One end of a tilting spindle cradle needs a pivot shaft. Measure along the tilt axis from the cradle's outer face. The cradle's side has a 56 mm bore and twelve M6 screws on a 90 mm circle, which reach 10.5 mm out of that face. A 6205 ball bearing (25 x 52 x 15) sits in the fork from 21 to 36 mm; its inner ring must be clamped, with an end washer and an M8 screw. The fork's inner face is at 14 mm, with a 46 mm opening for the shaft. An 8 mm locking pin passes 60 mm off the axis. The cradle swings ±120°, and 1 kN at the tool puts up to 1.4 kN across the bearing. Build 40 a year.

Every working face here is round and must share one axis, so the shaft is turned. C45 gives the bearing a hard-wearing seat and the M6 screws strong threads.

A spigot 55.96 mm across and 3 mm high centres it in the cradle. The flange is 104 mm across, 4 mm clear of the locking pin, and 12 mm thick: enough for the screws, with 2 mm left to the fork.

A 32 mm neck passes through the opening and forms the bearing's shoulder at 21 mm. The 25 mm journal is 14.8 mm long, 0.2 less than the ring, so the washer clamps the ring and not the shaft. The bearing's bore sets these sizes, not strength: at the neck's root 1.4 kN acts 16.5 mm away and gives only 7 MPa. The end is threaded M8, 16 mm deep.

The part in CadQuery (millimetres):

```python
"""Trunnion. Its origin is on the cradle's outer face, and z points to the bearing.

Its spigot and screw circle are those of the reducer (WAVE) that tilts the cradle from its other end.
"""

import math
import cadquery as cq


def ring(count, circle):
    """Places on a bolt circle, half a step off the axes."""
    return [(circle / 2 * math.cos(a), circle / 2 * math.sin(a)) for a in (math.tau * (k + 0.5) / count for k in range(count))]


PITCH = {3: 0.5, 4: 0.7, 5: 0.8, 6: 1, 8: 1.25, 10: 1.5, 12: 1.75, 16: 2, 20: 2.5}  # ISO 261 coarse
LEAD_IN = 0.5
PLAY = 0.04  # a spigot is this much under its bore
WAVE_SPIGOT = 56
SPIGOT_H = 3
A_WAVE = dict(gap=2, rim=12, bolts=ring(12, 90))
FORK_IN = 83
IDLE_BEARING = (25, 52, 15)
IDLE_BEARING_X = 90
CRADLE_OUT = FORK_IN - A_WAVE["gap"] - A_WAVE["rim"]
TRUNNION_D = 104
TRUNNION_T = 12
TRUNNION_NECK = 32
TRUNNION_THREAD = 16


def tapped(z, size, depth):
    """A blind thread down the axis from z, with the tapping drill three pitches deeper."""
    drill = round(size - PITCH[size] + 0.01, 1) / 2
    drill_end = z - depth - 3 * PITCH[size]
    tip = drill / math.tan(math.radians(59))
    return (
        cq.Workplane("XZ")
        .polyline([(0, z), (size / 2, z), (size / 2, z - depth), (drill, z - depth),
                   (drill, drill_end), (0, drill_end - tip)])
        .close()
        .revolve(360, (0, 0), (0, 1))
    )


JOURNAL_FROM = IDLE_BEARING_X - CRADLE_OUT
JOURNAL_TO = JOURNAL_FROM + IDLE_BEARING[2] - 0.2

spigot, flange, neck, journal = (WAVE_SPIGOT - PLAY) / 2, TRUNNION_D / 2, TRUNNION_NECK / 2, IDLE_BEARING[0] / 2
pin = (
    cq.Workplane("XZ")
    .polyline([
        (0, -SPIGOT_H), (spigot - LEAD_IN, -SPIGOT_H), (spigot, -SPIGOT_H + LEAD_IN), (spigot, 0),
        (flange - LEAD_IN, 0), (flange, LEAD_IN), (flange, TRUNNION_T - LEAD_IN), (flange - LEAD_IN, TRUNNION_T),
        (neck, TRUNNION_T), (neck, JOURNAL_FROM), (journal, JOURNAL_FROM),
        (journal, JOURNAL_TO - LEAD_IN), (journal - LEAD_IN, JOURNAL_TO), (0, JOURNAL_TO),
    ])
    .close()
    .revolve(360, (0, 0), (0, 1))
)
pin = pin.cut(cq.Workplane("XY").pushPoints(A_WAVE["bolts"]).circle(6 / 2).extrude(TRUNNION_T))
pin = pin.cut(tapped(JOURNAL_TO, 8, TRUNNION_THREAD))

result = pin
```
